This is the lowest shell of a round, self-driving litter bin. It hides the wheels and carries the distance sensors.

Heights are from the floor, radii from the centre, in mm.
- It goes on from below, round a base plate of radius 203 at height 44 to 52. Five lugs, bonded inside it at heights 37 to 44, are screwed up against the plate.
- Dark panels above it end at 157.5 round the sides and back. They continue its outline: outer radius 229 at that height, widening slowly upward. In front a white belly panel hangs inside its rim, down to height 165 in the middle and 148 at the sides; the panel's outer radius there is 218 to 224.
- A laser scanner, its axis 182 ahead of the centre, looks out level through its window at heights 131 to 145 and needs 180° of free view. Four floor sensors above it look forward and down through the same opening, which must be free between heights 120 and 158.
- Twenty ultrasonic sensors, bodies 14 across, sit in pairs at heights 78 and 106; a dock receiver of the same size sits at the rear.
- Floor sensors behind look out under its edge, below height 30.
- Kicks, wet mops. 200 a year.

One bowl is better than several panels here, because a seam would cross the sensor rows. It can be one piece: the radius grows all the way up, from 207 at the lower edge to about 232 at the front rim, so a vacuum-formed shell leaves its buck. It is formed in ABS with a floor, which is then cut out, and painted. Floor and wall together have about 2.2 times the area of the sheet that they are drawn from, so a wall of 4 takes sheet of about 9 mm; 4 mm sheet would leave about 1.8, too little for kicks. The wall can come out thinner than the floor, so it is measured on the first shell.

The lower edge is at 36, above the rear sensors' view. At the base plate's underside the inner radius is 205.5, which clears the plate by 2.5.

The scanner's slot is 280 × 38. Its ends lie about 3 behind the scanner's axis, so the view is slightly over 180°. The slot's top at 158 is higher than the rim at the back, 156, and would break out of a level edge. From y = −94 the rim therefore rises forward at 18.5°, to about 202, and leaves at least 25 of material above the slot.

Sensor holes are 14.2, drilled level, so every sensor looks level although the wall leans.

CAD program (build123d, mm):

```python
"""Base cover."""

import functools
import math
from build123d import *

BELLY_ARC = (235, 450, 2750)
FLANK_ARC = (241, 432, 3100)
WALL = 4
SKIRT_Z, KNEE_Z, KNEE_R, WAIST_Z = 36, 110, 300, 156
CHIN_Y, CHIN_ANGLE = -94, 18.5  # the base cover's rim rises toward the front
SLOT_W, SLOT_H, SLOT_Z, SLOT_ROUND = 280, 38, 139, 10.5  # its corners are rounded to the cutter
SONAR_ANGLES = [-98, -82, -28.5, -9.5, 9.5, 28.5, 82, 98, 160, 200]
SONAR_ROWS = (78, 106)
SONAR_D = 16
SONAR_RIM = 2.5
SONAR_HOLE = 14.2
SONAR_L = 14
TOP = (Align.CENTER, Align.CENTER, Align.MAX)
FAR = 600


def sin(a):
    return math.sin(math.radians(a))


def cos(a):
    return math.cos(math.radians(a))


def polar(bearing, r):
    """A point in plan; bearing 0 is the front, 90 the robot's left."""
    return r * sin(bearing), -r * cos(bearing)


def around(bearing, r, z):
    """A place on the body whose -y points outward."""
    return Location((*polar(bearing, r), z), (0, 0, bearing))


def outward(bearing, r, z):
    """A place on the body whose +z points outward."""
    return around(bearing, r, z) * Rot(90, 0, 0)


def radius_at(arc, z, inset=0.0):
    r, top, bend = arc
    return r - bend + math.sqrt((bend - inset) ** 2 - (z - top) ** 2)


KNEE_LEAN = math.degrees(math.asin((FLANK_ARC[1] - KNEE_Z) / FLANK_ARC[2]))
KNEE_ARC = (radius_at(FLANK_ARC, KNEE_Z) + KNEE_R * (1 - cos(KNEE_LEAN)), KNEE_Z + KNEE_R * sin(KNEE_LEAN), KNEE_R)


def dark_radius(z, inset=0.0):
    return radius_at(KNEE_ARC if z < KNEE_Z else FLANK_ARC, z, inset)


def on_skirt(bearing, z):
    """The face of a level probe whose rim stops on the base cover."""
    return outward(bearing, dark_radius(z + SONAR_D / 2) + SONAR_RIM, z)


SONARS = [on_skirt(a, z) for a in SONAR_ANGLES for z in SONAR_ROWS]
DOCK_EYE = on_skirt(180, SONAR_ROWS[0])


def rounded_line(points):
    """Inside BuildLine: straight lines through (u, v) or (u, v, radius), with arcs at the corners that have a radius."""
    here = Vector(points[0][:2])
    for before, corner, after in zip(points, points[1:], points[2:]):
        at = Vector(corner[:2])
        if len(corner) == 2:
            Line(here, at)
            here = at
            continue
        way_in, way_out = (at - Vector(before[:2])).normalized(), (Vector(after[:2]) - at).normalized()
        leg = corner[2] * math.tan(math.radians(way_in.get_angle(way_out)) / 2)
        Line(here, at - way_in * leg)
        here = at + way_out * leg
        TangentArc(at - way_in * leg, here, tangent=way_in)
    Line(here, points[-1][:2])


def outline(points):
    """A closed face with corners as for rounded_line."""
    with BuildSketch() as face:
        with BuildLine():
            rounded_line([*points, points[0]])
        make_face()
    return face.sketch


@functools.cache
def barrel(arc, inset, z0, z1):
    """The body between two heights, inset from its outer face; the dark one turns in below the knee."""
    levels = [z0, *[z for z in (KNEE_Z, arc[1]) if z0 < z < z1], z1]
    runs = [(KNEE_ARC if high <= KNEE_Z else arc, low, high) for low, high in zip(levels, levels[1:])]
    with BuildPart() as part:
        with BuildSketch(Plane.XZ):
            with BuildLine():
                here = start = (radius_at(runs[0][0], z0, inset), z0)
                for a, low, high in runs:
                    end = (radius_at(a, high, inset), high)
                    ThreePointArc(here, (radius_at(a, (low + high) / 2, inset), (low + high) / 2), end)
                    here = end
                Polyline(here, (0, z1), (0, z0), start)
            make_face()
        revolve(axis=Axis.Z)
    return part.part.rotate(Axis.Z, 90 if arc == BELLY_ARC else 180 - 50)


chin = (CHIN_Y - 200 * cos(CHIN_ANGLE), WAIST_Z + 200 * sin(CHIN_ANGLE))
side = outline([(FAR, 0), (FAR, WAIST_Z), (CHIN_Y, WAIST_Z), chin, (chin[0], 0)])
with BuildPart() as part:
    add(barrel(FLANK_ARC, 0, SKIRT_Z, 230))
    add(barrel(FLANK_ARC, WALL, SKIRT_Z - 1, 231), mode=Mode.SUBTRACT)
    extrude(Plane.YZ * side, FAR, both=True, mode=Mode.INTERSECT)
    with BuildSketch(Plane.XZ):
        with Locations((0, SLOT_Z)):
            RectangleRounded(SLOT_W, SLOT_H, SLOT_ROUND)
    extrude(amount=FAR, mode=Mode.SUBTRACT)
    with Locations(*SONARS, DOCK_EYE):
        Cylinder(SONAR_HOLE / 2, SONAR_L, align=TOP, mode=Mode.SUBTRACT)

result = part.part
```
